Two drums carry the belt of a short tray conveyor, and each needs a shell. A pressed-in hub closes each end: its plug is 67.1 mm across and 20 mm long, and its 73 mm rim, 3 mm thick, rests on the shell's end face. The bearing plates stand 402 mm apart, and shell and rims must fit between them.

The belt is 370 mm wide and 3 mm thick. It should run at 150 mm/s or slightly more with the shaft at 37.5 rpm, and must keep to the middle by itself. Peak torque is 7.6 N m, which passes through one hub. Wet compost gets everywhere. Make 40 a year.

Speed gives the diameter: 75 mm plus one belt thickness makes π × 78 × 37.5 / 60 = 153 mm/s. At 374 mm the shell is 4 mm longer than the belt is wide, and with both rims it takes 380 of the 402 mm.

I turn it from 6061-T6, which stands wet compost without paint. The last 60 mm at each end taper to 74 mm, and this crown draws the belt back to the middle.

The bore is 65 mm. At each end a seat of 67 mm, 21 mm deep, takes the hub's 20 mm plug, so the rim meets the end face before the plug bottoms. The 0.1 mm of grip stresses the shell to at most 0.1 / 67 × 69,000 = 103 MPa, well under the alloy's yield. By the same sum it holds far more than 7.6 N m, so the shell needs no key or weld. A small chamfer starts the hub.

CAD program (FreeCAD, mm):

```python
"""Drum tube."""

import FreeCAD as App
import Part
from FreeCAD import Vector

DRUM_D, DRUM_BORE, DRUM_L, CROWN, CROWN_L = 75, 65, 374, 0.5, 60  # crowned drum
HUB_SEAT = 67
HUB_L = 20


def outline(points):
    corners = [Vector(x, 0, z) for x, z in points]
    return Part.Face(Part.makePolygon(corners + corners[:1]))


r, seat, end = DRUM_D / 2, HUB_SEAT / 2, DRUM_L / 2
half = [(r, end - CROWN_L), (r - CROWN, end), (seat + 0.5, end), (seat, end - 0.5), (seat, end - HUB_L - 1), (DRUM_BORE / 2, end - HUB_L - 1)]
profile = outline(half + [(x, -z) for x, z in reversed(half)])

result = profile.revolve(Vector(0, 0, 0), Vector(0, 0, 1), 360)
Part.show(result)
```
